A game table's top must come off for service with bolts from outside, and no fixing may show on its upper face. This part joins the top to a side wall, in the corner inside the cabinet. One part must suit both walls: two a table, 400 a year.

Take the corner line as datum, x from its middle. The wall is 18 mm thick, with 8 mm holes 25 mm below the top at x = 0 and ±156, for M6 x 25 bolts. One wall also has air slots, 100 x 8 mm, centred at x = ±78 and 25 mm down, which must stay open. The next row of slots begins 39 mm down. The end panels are 544 mm apart, and a monitor stands 94 mm from the wall. The top is 18 mm MDF.

When two people lift the table by its top, each joint carries 180 N; allow double for a jerk. The top must pull up against the wall despite small errors in position.

An angle bent from 1.9 mm galvanised sheet does this with one laser-cut blank and one bend, and needs no paint. It is 520 mm long, 12 mm short of each end panel.

The web is 38 mm deep, so it ends just above the second row of air slots. Two 100 x 8 mm slots in it line up with the first row. Three 8.7 mm holes take self-clinching M6 nuts, so nobody has to hold a nut inside the cabinet.

The 32 mm flange has six screw slots, 22 mm from the wall. They are 7 mm long across the rail, so the two rails can be set to the walls' spacing before the screws are tightened. At 360 N the flange bends at 360 x 22 / (520 x 1.9² / 6) = 25 MPa, which is little for steel. If the flange pries on its far edge, each screw pulls 360 x 32 / 10 / 6 = 192 N. That grip in MDF should be tested.

The part in CadQuery (millimetres):

```python
"""Top rail. An angle in the corner between the top (z = 0) and a side (y = 0)."""

import cadquery as cq

SCREW_HOLE = 4
VENT_W = 8
WALL_TOP = 731
SIDE_VENT_X = 78
SIDE_VENT_L = 100
RAIL_BOLTS, RAIL_BOLT_Z = (-156, 0, 156), 706
RAIL_T, RAIL_L, RAIL_FLANGE, RAIL_WEB = 1.9, 520, 32, 38
RAIL_SCREWS, RAIL_SCREW_IN, RAIL_SLOT, CLINCH_D = (-245, -215, -80, 80, 215, 245), 22, 7, 8.7  # the slots set the rails to the sides

t = RAIL_T
rail = (
    cq.Workplane("YZ")
    .moveTo(0, -RAIL_WEB)
    .lineTo(t, -RAIL_WEB)
    .lineTo(t, -2 * t)
    .tangentArcPoint((2 * t, -t), relative=False)
    .lineTo(RAIL_FLANGE, -t)
    .lineTo(RAIL_FLANGE, 0)
    .lineTo(2 * t, 0)
    .tangentArcPoint((0, -2 * t), relative=False)
    .close()
    .extrude(RAIL_L / 2, both=True)
)

screw_slots = (
    cq.Workplane("XY")
    .pushPoints([(x, RAIL_SCREW_IN) for x in RAIL_SCREWS])
    .slot2D(RAIL_SLOT, SCREW_HOLE, 90)
    .extrude(-t)
)
bolt_holes = (
    cq.Workplane("XZ")
    .pushPoints([(x, RAIL_BOLT_Z - WALL_TOP) for x in RAIL_BOLTS])
    .circle(CLINCH_D / 2)
    .extrude(-t)
)
vents = (
    cq.Workplane("XZ")
    .pushPoints([(i * SIDE_VENT_X, RAIL_BOLT_Z - WALL_TOP) for i in (-1, 1)])
    .slot2D(SIDE_VENT_L, VENT_W)
    .extrude(-t)
)

result = rail.cut(screw_slots).cut(bolt_holes).cut(vents)
```
